- Hangs a centrifuge's motor, shaft down, from rubber mounts on a deck.
- Datum: the spin axis, and z up from the deck's top.
- Deck: 8 thick, with a 100 mm hole.
- Mounts: four, 15 mm across, on a 62 mm radius at 45 degrees to the machine's sides. Tops at z 15, with M4 threads.
- Motor: 80 across, 70 long, face at z -16. Pilot 50 across, 3 high; four M5 threads, 8.5 deep where the screws enter, on a 65 mm circle, also at 45 degrees.
- Vibration sensor: two M2 screws 7.5 apart, 58 behind the axis, on top.
- Loads: 45 N of weight; 98 N turning sideways pull, 64 below the deck's top; 1.3 N m.
- The drive whirls by an estimated 1 mm; keep at least 4 mm to the deck.
- Below the deck stay above z -30.
- 200 a year.

The motor's face lies below the deck and the mounts stand above it, so the part is a cup with a flange at its rim. Everything but the screw holes is round about one axis. It is turned from 6061, then drilled.

The outside is 90 mm, which leaves 5 mm all round in the deck's hole. The 4 mm wall gives an 82 mm inside, 1 mm clear of the motor. Strength is no issue: 98 N acting about 80 mm below the flange bends a 90/82 mm tube with less than 1 MPa.

The floor is 6 mm thick, from z -22 to -16. Its 50.04 mm bore centres the motor by the pilot, and 12 mm screws leave 6 mm of thread in the motor.

The flange is 142 mm across and 6 mm thick. It covers the mounts fully and has depth for the sensor's M2 threads.

The part in build123d (millimetres):

```python
"""Motor cup, drawn from the machine's origin: the spin axis is at x 0, y 168, and the deck's top at z 182.

The sizes and the screw table also serve the machine's other parts.
"""

from collections import namedtuple
from math import cos, radians, sin
from build123d import *

UP, DOWN, RIGHT, LEFT, BACK, FRONT = (0, 0, 1), (0, 0, -1), (1, 0, 0), (-1, 0, 0), (0, 1, 0), (0, -1, 0)
CUT, SIDES = Mode.SUBTRACT, (1, -1)
HALF = 164
DEPTH = 457
PLINTH = 42
PLATE = 8
ROOF = 236
SKIN = 1.5
FLOOR = PLINTH + PLATE
WINDOW_X = 83
PILLAR = 12
PILLAR_AT = [(151, 90), (151, 376)]
COVER_SCREW_Z = 144
DECK_PILLAR_AT = [(HALF - 2 * SKIN - PILLAR / 2, 217)]
POST_AT = [(140, 76), (140, 350)]
PANEL_T = 3
PANEL_Y = DEPTH - SKIN - PANEL_T
BOND_AT = (0, PANEL_Y, 172)
AXIS_Y = 168
GUARD_R = 153
GUARD_T = 4
DECK = 174
DECK_TOP = DECK + PLATE
NEST_Z = 88.2
SWING_R = 70
DROP = 30
HANGER_X = 74
PIVOT_Z = NEST_Z + DROP
PIN_WASHER = 2
ARM_X = 86
ARM_T = 18
ROTOR_H = 30
ROTOR_TOP = PIVOT_Z + ROTOR_H / 2
MOTOR_Z = 166
PILOT = 50
CUP_D = 90
CUP_WALL = 4
CUP_T = 6
FLANGE_D = 142
BUFFER = 15
BUFFER_R = 62
CUP_TOP = DECK_TOP + BUFFER + CUP_T
INDEX_AT = (HANGER_X + 3, AXIS_Y - SWING_R)
INDEX_L = 57
DOOR_LIFT = 73
BOLT_X = -89
BOLT_Z = 163
OPENING = WINDOW_X + 1
GUIDE_Z = (FLOOR, 232)
GUIDE_FLANGE = 2.5
FRAME_Y, FRAME_X = (16, 22), 106.5
JAMB_ANGLE = 50
JAMB_AT = [(116, 29), (122, 48)]
RAM_X = 95
RAM_Z = (97, 131)
RAM_FOOT = 20
LINK_X = 88
LINK_L = 12
LINK_Z = sum(RAM_Z) / 2
JAMB_MID = (FLOOR + DECK) / 2
LIP = 5
SIDE_SCREW_Z = 9
NOSE = -257
NOSE_X = 89
PAD_Z = 7
STAGE_Y = -100
STAGE_X = (42, 52)
BRACKET_Y = (-73, -50)
STAGE_MID = sum(STAGE_X) / 2
BRACKET_MID = sum(BRACKET_Y) / 2
STAGE_PITCH = 7.5
Rail = namedtuple("Rail", "w h pitch screw sink top gap block_w block_l along across deep")
MINI_12, MINI_9, MINI_7 = Rail(12, 8, 25, 3, 4.5, 13, 3, 27, 34.7, 15, 20, 3.5), Rail(9, 6.5, 20, 3, 3.5, 10, 2, 20, 28.9, 10, 15, 3), Rail(7, 4.8, 15, 2, 2.3, 8, 1.5, 17, 22.5, 8, 12, 2.5)
TRANSFER = INDEX_AT[1] - STAGE_Y  # from the stage to the bucket
REACH = TRANSFER + 2
LIFT = (-22, 18)
Y_RAIL_X, Y_RAIL_Y, Y_RAIL_L, Y_BLOCK = -18, -80, 240, -180
Y_SCREW_X, Y_SCREW_Z, Y_NUT = -52, 23.5, (-176, -168)
Y_MOUNT = (Y_NUT[1] + REACH, Y_NUT[1] + REACH + 8)
Y_BEARING = (Y_NUT[0] - 10, Y_NUT[0] - 2)
FOOT, WEB, SHELF, Z_SCREW = (LIP + MINI_12.top, 22), (-209, -203), (34, 38), (9, -227.5)
COLUMN_X = (-27, -23)
Z_RAIL_Y = -233
Z_RAIL_L = 69
Z_STOP = 83
Z_BLOCK = Z_STOP - LIFT[1] - MINI_9.block_l / 2
LEG_X = COLUMN_X[1] + MINI_9.top
GRIP_Y, GRIP_Z, GRIP_RAIL_X, GRIP_RAIL_Y, GRIP_RAIL_L, MOUNT_X = -175, 99, 40, -195, 38, (14, 19)
Y_HOME, Z_HOME, GRIP_HOME = (-24, -250, 10), (Z_SCREW[0], -235), (57, -208)  # they sense the column's foot, the Z screw's tip and the right block's end
GRIP_BLOCK = GRIP_RAIL_X + (GRIP_RAIL_L - MINI_7.block_l) / 2
HEAD_TOP = 112
WING_Z = 87
HEAD_FLOOR = 91
Board = namedtuple("Board", "at l w holes")
CONTROLLER = Board((-62, 292, DECK_TOP + 6), 110, 76, [(x, y) for x in (-50, 50) for y in (-33, 33)])
LOADER_BOARD = Board((56, 394, LIP + 6), 80, 120, [(x, y) for x in (-35, 35) for y in (-55, 36)])
JUNCTION = Board((32, -169, FOOT[1] + 3), 64, 34, [(-27, 12), (27, 12)])
BOARD_T = 1.6
SUPPLY_AT, AMP_AT, VALVES_AT, EARTH_AT = (76, 374, FLOOR), (-72, 374, FLOOR), (62, 300, DECK_TOP), (0, 345, FLOOR)
SUPPLY_HOLES = [(-29, 0, 0), (26, 0, 0)]


def both(points):
    return [(s * p[0], *p[1:]) for s in SIDES for p in points]


def at_z(points, z):
    return [(x, y, z) for x, y in points]


def grid(centre, u, v):
    return [tuple(Vector(centre) + Vector(u) * a / 2 + Vector(v) * b / 2) for a in SIDES for b in SIDES]


def ring(r, z):
    return [(r * cos(radians(a)), AXIS_Y + r * sin(radians(a)), z) for a in range(45, 360, 90)]


def at_jamb(r, along=0):
    """A point on the radius where the guard meets the right door post, or so far along the tangent."""
    a = radians(JAMB_ANGLE)
    return r * sin(a) + along * cos(a), AXIS_Y - r * cos(a) + along * sin(a)


def rail_holes(rail, length):
    n = int((length - 8) // rail.pitch)
    return [(k - n / 2) * rail.pitch for k in range(n + 1)]


def board_holes(board, z):
    return [(board.at[0] + x, board.at[1] + y, board.at[2] + z) for x, y in board.holes]


Fix = namedtuple("Fix", "kind d length way seats")
CAP, FLAT, BUTTON = "ISO4762", "ISO10642", "ISO7380"
SENSOR_PITCH = 7.5
GUARD_SEATS = both([(*at_jamb(GUARD_R - GUARD_T - 0.1), JAMB_MID + s * 42) for s in SIDES])
INWARD = both([(-sin(radians(JAMB_ANGLE)), cos(radians(JAMB_ANGLE)), 0)])
FIX = {
    "post": Fix(FLAT, 6, 16, DOWN, at_z(both(POST_AT), 0)),
    "skirt right": Fix(BUTTON, 3, 8, RIGHT, [(HALF, y, SIDE_SCREW_Z) for y in (117, 217, 317)]),
    "skirt left": Fix(BUTTON, 3, 8, LEFT, [(-HALF, y, SIDE_SCREW_Z) for y in (117, 217, 317)]),
    "skirt rear": Fix(BUTTON, 3, 8, BACK, both([(8, DEPTH, SIDE_SCREW_Z)])),
    "nose": Fix(FLAT, 3, 8, FRONT, both([(53, NOSE, SIDE_SCREW_Z)])),
    "nose right": Fix(FLAT, 3, 8, RIGHT, [(NOSE_X, -8, SIDE_SCREW_Z)]),
    "nose left": Fix(FLAT, 3, 8, LEFT, [(-NOSE_X, -8, SIDE_SCREW_Z)]),
    "bracket": Fix(CAP, 3, 10, UP, both([(97, BRACKET_MID, PAD_Z + 4)])),
    "stage": Fix(FLAT, 3, 12, UP, both([(STAGE_MID, BRACKET_MID - k * STAGE_PITCH, NEST_Z) for k in (0, 1)])),
    "y rail": Fix(CAP, 3, 8, UP, [(Y_RAIL_X, Y_RAIL_Y + k, LIP + MINI_12.h - MINI_12.sink) for k in rail_holes(MINI_12, Y_RAIL_L)]),
    "y block": Fix(CAP, 3, 6, UP, grid((Y_RAIL_X, Y_BLOCK, FOOT[0] + 3), (MINI_12.across, 0, 0), (0, MINI_12.along, 0))),
    "y mount": Fix(FLAT, 3, 10, DOWN, [(Y_SCREW_X + s * 7, sum(Y_MOUNT) / 2, 0) for s in SIDES]),
    "y bearing": Fix(FLAT, 3, 12, DOWN, [(Y_SCREW_X + s * 4.5, sum(Y_BEARING) / 2, 0) for s in SIDES]),
    "y motor": Fix(FLAT, 3, 12, FRONT, grid((Y_SCREW_X, Y_MOUNT[0], Y_SCREW_Z), (26, 0, 0), (0, 0, 26))),
    "y home": Fix(CAP, 2, 10, FRONT, [(Y_HOME[0] + s * SENSOR_PITCH / 2, *Y_HOME[1:]) for s in SIDES]),
    "z motor": Fix(FLAT, 3, 8, UP, grid((*Z_SCREW, SHELF[1]), (26, 0, 0), (0, 26, 0))),
    "column": Fix(FLAT, 3, 10, LEFT, [(COLUMN_X[0], sum(WEB) / 2, z) for z in (22, 34)]),
    "z rail": Fix(CAP, 3, 6, RIGHT, [(COLUMN_X[1] + MINI_9.h - MINI_9.sink, Z_RAIL_Y, Z_STOP - Z_RAIL_L / 2 + k) for k in rail_holes(MINI_9, Z_RAIL_L)]),
    "z block": Fix(FLAT, 3, 6, RIGHT, grid((LEG_X + 3.5, Z_RAIL_Y, Z_BLOCK), (0, MINI_9.across, 0), (0, 0, MINI_9.along))),
    "head": Fix(FLAT, 3, 10, UP, [(LEG_X + 5, y, HEAD_FLOOR) for y in (-239, -211)]),
    "grip rail": Fix(CAP, 2, 6, UP, both([(GRIP_RAIL_X + k, GRIP_RAIL_Y, HEAD_FLOOR + MINI_7.h - MINI_7.sink) for k in rail_holes(MINI_7, GRIP_RAIL_L)[::2]])),
    "finger": Fix(CAP, 2, 6, UP, both(grid((GRIP_BLOCK, GRIP_RAIL_Y, GRIP_Z + 4), (MINI_7.along, 0, 0), (0, MINI_7.across, 0)))),
    "grip motor right": Fix(CAP, 2, 8, RIGHT, [(MOUNT_X[1], GRIP_Y + s * 8, GRIP_Z + 8) for s in SIDES]),
    "grip motor left": Fix(CAP, 2, 8, LEFT, [(-MOUNT_X[1], GRIP_Y + s * 8, GRIP_Z + 8) for s in SIDES]),
    "grip mount": Fix(CAP, 2, 8, DOWN, both([(MOUNT_X[0] + 2.8, GRIP_Y + s * 8.5, WING_Z) for s in SIDES])),
    "z home": Fix(CAP, 2, 8, UP, [(Z_HOME[0] + s * SENSOR_PITCH / 2, Z_HOME[1], HEAD_FLOOR + 5) for s in SIDES]),
    "grip home": Fix(CAP, 2, 8, UP, [(GRIP_HOME[0] + s * SENSOR_PITCH / 2, GRIP_HOME[1], HEAD_FLOOR + 5) for s in SIDES]),
    "plate sensor": Fix(CAP, 2, 8, DOWN, [(s * SENSOR_PITCH / 2, -156, WING_Z - 3) for s in SIDES]),
    "head cover": Fix(FLAT, 3, 8, UP, both([(12, -195, HEAD_TOP)])),
    "junction": Fix(CAP, 3, 8, UP, board_holes(JUNCTION, BOARD_T)),
    "loader board": Fix(CAP, 3, 12, UP, board_holes(LOADER_BOARD, BOARD_T)),
    "mount": Fix(FLAT, 6, 30, UP, at_z(both(POST_AT), FLOOR)),
    "pillar": Fix(FLAT, 6, 20, DOWN, at_z(both(PILLAR_AT + DECK_PILLAR_AT + JAMB_AT), PLINTH)),
    "deck": Fix(CAP, 6, 20, UP, at_z(both(DECK_PILLAR_AT + JAMB_AT), DECK_TOP)),
    "guard right": Fix(BUTTON, 6, 16, INWARD[0], GUARD_SEATS[:2]),
    "guard left": Fix(BUTTON, 6, 16, INWARD[1], GUARD_SEATS[2:]),
    "top": Fix(BUTTON, 6, 20, UP, at_z(both(PILLAR_AT), ROOF + PLATE)),
    "motor": Fix(CAP, 5, 12, DOWN, ring(32.5, MOTOR_Z - CUP_T)),  # IEC face flange FT65
    "cup": Fix(CAP, 4, 10, UP, ring(BUFFER_R, CUP_TOP)),
    "imbalance": Fix(CAP, 2, 10, UP, [(s * SENSOR_PITCH / 2, AXIS_Y + 58, CUP_TOP + 5) for s in SIDES]),
    "rotor": Fix(CAP, 5, 40, DOWN, [(0, AXIS_Y, ROTOR_TOP - ROTOR_H - PIN_WASHER)]),
    "pivot right": Fix(BUTTON, 5, 12, RIGHT, [(ARM_X + ARM_T + PIN_WASHER, AXIS_Y + s * SWING_R, PIVOT_Z) for s in SIDES]),
    "pivot left": Fix(BUTTON, 5, 12, LEFT, [(-ARM_X - ARM_T - PIN_WASHER, AXIS_Y + s * SWING_R, PIVOT_Z) for s in SIDES]),
    "index": Fix(CAP, 3, 60, UP, grid((*INDEX_AT, DECK_TOP + INDEX_L - 4), (20, 0, 0), (0, 20, 0))[::3]),
    "frame": Fix(FLAT, 4, 16, FRONT, both([(x, FRAME_Y[0], DECK + PLATE / 2) for x in (22, 66)])),
    "frame foot": Fix(FLAT, 3, 16, DOWN, both([((OPENING + FRAME_X) / 2, sum(FRAME_Y) / 2, PLINTH)])),
    "guide": Fix(FLAT, 3, 8, FRONT, both([(102.6, FRAME_Y[0] - GUIDE_FLANGE, sum(GUIDE_Z) / 2 + k * 52) for k in (-1.5, -0.5, 0.5, 1.5)])),
    "ram": Fix(CAP, 3, 25, BACK, [(RAM_X + s * 5, FRAME_Y[1] + RAM_FOOT, z) for s in SIDES for z in (RAM_Z[0] - 6, RAM_Z[1] + DOOR_LIFT + 6)]),
    "link": Fix(CAP, 3, 16, FRONT, [(LINK_X, FRAME_Y[1] + 1 - LINK_L, LINK_Z)]),
    "bolt": Fix(CAP, 3, 30, BACK, [(BOLT_X + s * 6, FRAME_Y[1] + 25, BOLT_Z + 8) for s in SIDES]),
    "panel": Fix(CAP, 4, 10, UP, both([(55, PANEL_Y - 14, FLOOR + PANEL_T)])),
    "panel earth": Fix(BUTTON, 4, 10, BACK, [(BOND_AT[0], PANEL_Y + PANEL_T, BOND_AT[2])]),
    "supply": Fix(FLAT, 3, 12, DOWN, [(SUPPLY_AT[0] + x, SUPPLY_AT[1], PLINTH) for x, *_ in SUPPLY_HOLES]),
    "amplifier": Fix(CAP, 4, 10, UP, grid((*AMP_AT[:2], FLOOR + 3), (100, 0, 0), (0, 76, 0))),
    "valves": Fix(CAP, 3, 25, UP, [(VALVES_AT[0] + s * 30, VALVES_AT[1], DECK_TOP + 18) for s in SIDES]),
    "controller": Fix(CAP, 3, 12, UP, board_holes(CONTROLLER, BOARD_T)),
    "earth": Fix(CAP, 4, 8, UP, [(*EARTH_AT[:2], FLOOR + 0.8)]),
    "cover right": Fix(BUTTON, 4, 10, RIGHT, [(HALF + 0.8, DECK_PILLAR_AT[0][1], COVER_SCREW_Z)]),
    "cover left": Fix(BUTTON, 4, 10, LEFT, [(-HALF - 0.8, DECK_PILLAR_AT[0][1], COVER_SCREW_Z)]),
    "cover rear": Fix(BUTTON, 4, 10, BACK, both([(62, DEPTH + 0.8, COVER_SCREW_Z)])),
}
CLEARANCE = {2: 2.4, 3: 3.4, 4: 4.5, 5: 5.5, 6: 6.6}


def outline(points):
    """A face through (u, v) or (u, v, corner radius)."""
    face = Face(Wire.make_polygon([p[:2] for p in points]))
    for p in points:
        if len(p) > 2:
            face = face.fillet_2d(p[2], [min(face.vertices(), key=lambda v: (Vector(v) - Vector(p[:2])).length)])
    return face


def rods(points, way, d, length, mode=Mode.ADD):
    with Locations(*[Plane(p, z_dir=way) for p in points]):
        Cylinder(d / 2, length, align=(Align.CENTER, Align.CENTER, Align.MIN), mode=mode)


def holes(points, way, d, depth):
    rods(points, way, d, depth, CUT)


def countersinks(seats, way, d):
    with Locations(*[Plane(p, z_dir=way) for p in seats]):
        Cone(1.12 * d, d / 2, 0.62 * d, align=(Align.CENTER, Align.CENTER, Align.MIN), mode=CUT)


def cleared(*names, extra=0):
    """Clearance holes, countersunk for flat heads."""
    for f in map(FIX.get, names):
        holes(f.seats, -Vector(f.way), CLEARANCE[f.d] + extra, f.length)
        if f.kind == FLAT:
            countersinks(f.seats, -Vector(f.way), f.d)


def tapped(*names, beyond=2.5):
    for f in map(FIX.get, names):
        holes(f.seats, -Vector(f.way), f.d, f.length + beyond)


def turned(profile, y=0):
    """A profile in (radius, z), revolved."""
    revolve(Pos(0, y) * (Plane.XZ * outline(profile)), Axis((0, y, 0), UP))


CUP_OUTSIDE = [(CUP_D / 2, MOTOR_Z - CUP_T), (CUP_D / 2, CUP_TOP - CUP_T), (FLANGE_D / 2, CUP_TOP - CUP_T), (FLANGE_D / 2, CUP_TOP)]
CUP_INSIDE = [(CUP_D / 2 - CUP_WALL, CUP_TOP), (CUP_D / 2 - CUP_WALL, MOTOR_Z), (PILOT / 2 + 0.02, MOTOR_Z), (PILOT / 2 + 0.02, MOTOR_Z - CUP_T)]

with BuildPart() as p:
    turned(CUP_OUTSIDE + CUP_INSIDE, AXIS_Y)
    cleared("motor", "cup")
    tapped("imbalance")

result = p.part
```
